This part joins an omni wheel to its gear motor. Measure outward from the gearhead's face.

- Shaft: 4 mm across, ends at 12 mm; a flat, 1.5 mm from the axis, covers its last 8 mm.
- Two screw heads, 8.5 mm off the axis, stand out to 3.6 mm.
- Wheel: four 4 mm discs, from 10 to 26 mm. The first three have 8 mm bores; the last has an 8 mm recess, 2 mm deep, in its inner face, and a hole for an M3 × 10 screw whose head sits outside.
- A 3 mm steel pin, 7.5 mm off the axis, runs through all discs.
- Three screw heads, 3.2 mm across, lie on the wheel's inner face, 12.5 mm off the axis.

The motor gives up to 0.12 N m and reverses all the time. The wheel carries 3.6 N. The wheel must run true and come off for repair. Build six a year.

Constant reversing would work a single centre screw loose, so torque and clamping are kept apart. The pin takes the torque, 0.12 N m / 7.5 mm = 16 N, and is pressed into a 2.98 mm seat in the flange.

The hub is turned from aluminium 6061. Its flange is 21 mm across, which clears the wheel's screw heads by 0.4 mm, and 5.5 mm thick, which leaves 0.9 mm to the gearhead's screws.

A 7.97 mm spigot centres all four discs. It is 13.8 mm long and so enters the last disc's recess by 1.8 of its 2 mm. The centre screw therefore clamps the discs and not the spigot's end.

The 4 mm bore is 8 mm deep and ends 0.5 mm beyond the shaft's tip. From there an M3 thread runs out through the spigot for the centre screw. An M3 set screw in the middle of the flange bears on the shaft's flat; loosening it frees the wheel. It brings the reversing torque from the shaft into the hub, so it gets a drop of threadlocker that a key still undoes.

The model, in FreeCAD:

```python
"""Wheel hub. z runs outward from the flange's inner face, which lies 4.5 mm out from the gearhead's face."""

import FreeCAD as App
import Part
from FreeCAD import Vector

LEAD_IN, END_CHAMFER = 0.3, 0.5
AXLE_D = 4
HUB_D = 21
HUB_T = 5.5
HUB_SPIGOT_D, HUB_SPIGOT_L, HUB_BORE_L = 7.97, 13.8, 8  # the spigot centres all four discs
DRIVE_PIN_R = 7.5
DRIVE_PIN_SEAT = 2.98

flange = Part.makeCylinder(HUB_D / 2, HUB_T)
spigot = Part.makeCylinder(HUB_SPIGOT_D / 2, HUB_T + HUB_SPIGOT_L)
spigot = spigot.makeChamfer(END_CHAMFER, [e for e in spigot.Edges if e.BoundBox.ZMin > HUB_T])
hub = flange.fuse(spigot).removeSplitter()

hub = hub.cut(Part.makeCylinder(3 / 2, HUB_T + HUB_SPIGOT_L))  # M3, centre screw
hub = hub.cut(Part.makeCylinder(AXLE_D / 2, HUB_BORE_L))
hub = hub.cut(Part.makeCone(AXLE_D / 2 + LEAD_IN, AXLE_D / 2, LEAD_IN))
hub = hub.cut(Part.makeCylinder(DRIVE_PIN_SEAT / 2, HUB_T, Vector(DRIVE_PIN_R, 0, 0)))
hub = hub.cut(Part.makeCylinder(3 / 2, HUB_D / 2, Vector(-HUB_D / 2, 0, HUB_T / 2), Vector(1, 0, 0)))  # M3, set screw

result = hub.removeSplitter()
Part.show(result)
```
